The user steers and lifts a golf trolley by this part. Datum: the hinge axis; x along the handle, y to the right, z up.

A hinge piece's 25 mm neck ends at x = 24; from there its spigot, 20.75 mm thick with a 1.5 mm fillet at its root, reaches x = 120. The hand holds a crosswise grip at x = 552, which ends at y = 206 with a plug, 20.7 mm thick and 19 mm deep. Card holder jaws grip 25 mm diameter at x = 220 to 268.

A control box sits on the right side, turned 12° upward, from x = 410 to 496. It needs 2.35 mm pilots at x = 417.5 and 488.5, and a 12 mm opening at 432 for a lead from the hinge. An umbrella stem's 7 mm point enters the grip from above at y = 195, tilted 12° toward +x.

Load: 150 N down at mid-grip. Rain. 1,500 a year.

One bent tube gives arm and grip without a joint, and the lead runs inside it. I choose 25 mm 6061 with a 2 mm wall, which suits the neck, the jaws and both spigots: its 21 mm bore leaves 0.12 mm all round for the hinge piece's adhesive.

The worst section is where the hinge spigot ends, at x = 120. There 150 N × 432 mm = 65 N m, and over 770 mm³ that is 84 MPa, well within aged 6061. The hinge piece is bonded in, so no weld softens the tube.

The bend has a radius of 56 mm, made while the tube is soft. It starts at x = 496, just where the control box ends, so the box sits on straight tube.

All holes go through the near wall only. The umbrella's is 7.1 mm, a close fit that keeps its holder from swinging round the grip. The mouth is chamfered 1.25 mm to clear the fillet at the spigot's root.

The model, in CadQuery:

```python
"""Handle."""

import cadquery as cq

TUBE_D = 25
HANDLE_WALL = 2
BEND_R = 56
HANDLE_RISE, HANDLE_L, GRIP_L = 20, 552, 206
LEAD_HOLE = 12
NECK_L = 24
SPIGOT_MOUTH = 1.25
POD_AT = 453
POD_SCREW = 35.5
POD_TILT = 12  # upward, so that the control box's knob stays clear of the mast, the tube below the hinge, when the handle falls
KEYPAD_PLUG_X = -21
PILOT_2_9 = 2.35
BROLLY_AT = 195
BROLLY_LEAN = 8
POINT_HOLE = 7.1
HANDLE_POD = cq.Location((POD_AT, 0, 0), (POD_TILT - 90, 0, 0))
HANDLE_STEM = cq.Location((HANDLE_L, BROLLY_AT, 0), (0, HANDLE_RISE - BROLLY_LEAN, 0))

HANDLE_HOLES = [
    *[(HANDLE_POD * cq.Location((x, 0, 0)), d) for x, d in ((-POD_SCREW, PILOT_2_9), (KEYPAD_PLUG_X, LEAD_HOLE), (POD_SCREW, PILOT_2_9))],
    (HANDLE_STEM, POINT_HOLE),
]

path = (
    cq.Workplane("XY")
    .moveTo(NECK_L, 0)
    .lineTo(HANDLE_L - BEND_R, 0)
    .tangentArcPoint((HANDLE_L, BEND_R), relative=False)
    .lineTo(HANDLE_L, GRIP_L)
)
part = (
    cq.Workplane("YZ", origin=(NECK_L, 0, 0))
    .circle(TUBE_D / 2)
    .circle(TUBE_D / 2 - HANDLE_WALL)
    .sweep(path)
)
part = part.faces("<X").edges(cq.selectors.RadiusNthSelector(0)).chamfer(SPIGOT_MOUTH)
for place, d in HANDLE_HOLES:
    part = part.cut(cq.Workplane(cq.Plane(place)).circle(d / 2).extrude(TUBE_D))

result = part
```
